A 7-inch propeller is needed for two of a quadcopter's four rotors, turning clockwise seen from above. It must lift 22 N at about 21,000 rpm while taking no more than 0.32 N m. It sits on a flat seat 13 mm across and centres on a 4.98 mm spigot; the M5 thread begins 4.35 mm above the seat and ends at 14.75 mm, and must fill a flanged lock nut 7.1 mm high and 11.8 mm across. The nut's clamping force alone drives it. A motor 34 mm across lies just below the seat, and the next rotor's axis is 211 mm away. It flies outdoors over grass and grit, and 4,000 are wanted a year.

Twisted blades at 4,000 a year suit an injection mould, and PA6-GF30 gives them stiffness at low mass.

Three blades reach 177.7 mm across, so the next disc of that size stays 33 mm away. The chord is widest, about 18 mm, at 35 mm radius. Between 58 and 79 mm radius the pitch is about 95 mm. Each blade carries 7.3 N, so thickness grows from 0.55 mm at the tip to about 2.6 mm at the hub, with a 0.6 mm fillet there. The trailing edge is 0.3 mm over most of the span, which will test mould filling.

The hub is 7 mm high, so the nut fills with thread and 0.65 mm of shaft still shows. Six blind cores from below leave walls of about 1.25 mm, which limits sink round the 5 mm bore. The hub's outside is straight, because the blade roots slope across it from about 5.4 to 1.3 mm above the seat: the lower mould half forms the wall under them, and the upper half the wall over them. A taper of 0.5° that narrows upwards would catch under the blades by about 0.04 mm, and one that narrows downwards would catch over them by as much. Without draft, the wall relies on shrinkage to come free: the six cores hold the hub from within, so at 0.5% the 1.25 mm of wall outside them draws only about 0.006 mm off the steel. The mould is polished there along the draw. The bore has no draft either: it is moulded at about 4.8 mm and reamed to 5 mm, which leaves 0.02 mm of play on the spigot. At a friction of 0.15, the drive needs about 470 N of clamping.

CAD program (CadQuery, mm):

```python
"""Propeller CW."""

import math
import cadquery as cq

M5 = 5
BLADES, HUB_D, HUB_H, HUB_BORE, HUB_DRAFT = 3, 14, 7, M5, 0.5
HUB_CORES, HUB_CORE_D, HUB_CORE_R, HUB_CORE_DEPTH = 6, 2, 4.75, 5.5
BLADE_CAMBER, BLADE_ROOT_R = 0.035, 0.6
AEROFOIL = (2.969, -1.26, -3.516, 2.843, -1.036)  # the NACA four-digit thickness form: a round nose, thickest at three tenths
BLADE = [  # radius, leading edge y and z, trailing edge y and z, thickness, thickness of the trailing edge; this hand turns clockwise
    (4, -4.0, 5.2, 4.0, 1.4, 2.8, 1.0),
    (10, -5.5, 5.7, 5.5, 1.2, 2.5, 0.7),
    (17, -6.8, 6.1, 7.5, 1.0, 2.2, 0.4),
    (25, -7.7, 6.4, 8.8, 0.8, 2.0, 0.3),
    (35, -8.3, 6.5, 9.1, 0.8, 1.8, 0.3),
    (46, -8.3, 6.2, 8.1, 1.2, 1.6, 0.3),
    (58, -7.1, 5.6, 6.9, 1.9, 1.35, 0.3),
    (70, -4.6, 4.7, 6.4, 2.3, 1.1, 0.3),
    (79, -2.0, 3.9, 6.4, 2.3, 0.9, 0.3),
    (85, 0.3, 3.3, 6.6, 2.4, 0.7, 0.3),
    (88.6, 2.4, 3.0, 6.7, 2.4, 0.55, 0.3),
]


def blade_point(row, hand, s, face=0):
    """At s of the chord from the leading edge: face is 1 for the blade's back, -1 for its underside, 0 for its camber line."""
    x, y0, z0, y1, z1, thick, edge = row
    half = face and ((thick - 0.3 * edge) * sum(a * s**n for a, n in zip(AEROFOIL, (0.5, 1, 2, 3, 4))) + edge * s) / 2
    camber = 4 * BLADE_CAMBER * (y1 - y0) * s * (1 - s)
    return cq.Vector(x, hand * (y0 + (y1 - y0) * s), z0 + (z1 - z0) * s + camber + face * half)


def blade_section(row, hand):
    """One curve from the trailing edge round the nose and back."""
    along = [k / 6 for k in range(-6, 7)]
    skin = cq.Edge.makeSpline([blade_point(row, hand, t * t, math.copysign(1, t)) for t in along], parameters=along)
    return cq.Wire.assembleEdges([skin, cq.Edge.makeLine(skin.endPoint(), skin.startPoint())])


def on_hub(edge):
    return edge.geomType() == "BSPLINE" and all(
        abs(math.hypot(p.x, p.y) - HUB_D / 2) < 2 * taper for p in edge.positions([0, 0.5, 1])
    )


hand = 1

taper = HUB_H * math.tan(math.radians(HUB_DRAFT))
blade = cq.Solid.makeLoft([blade_section(row, hand) for row in BLADE])
blades = cq.Workplane("XY").polarArray(0, 0, 360, BLADES).eachpoint(lambda loc: blade.moved(loc), True)

core = (
    cq.Workplane(obj=cq.Solid.makeCone(HUB_CORE_D / 2, HUB_CORE_D / 2 - taper, HUB_CORE_DEPTH))
    .faces(">Z")
    .edges()
    .fillet(BLADE_ROOT_R)
    .val()
)
cores = (
    cq.Workplane("XY")
    .polarArray(HUB_CORE_R, 180 / HUB_CORES, 360, HUB_CORES)
    .eachpoint(lambda loc: core.moved(loc), True)
)

rotor = (
    cq.Workplane("XY")
    .cylinder(HUB_H, HUB_D / 2, centered=(True, True, False))  # straight: the lower mould half forms it under the blades, the upper half over them
    .faces(">Z")
    .edges()
    .fillet(0.5)
    .union(blades)
)
rotor = rotor.edges().filter(on_hub).fillet(BLADE_ROOT_R)
rotor = rotor.cut(cq.Workplane("XY").circle(HUB_BORE / 2).extrude(HUB_H)).cut(cores)

result = rotor
```
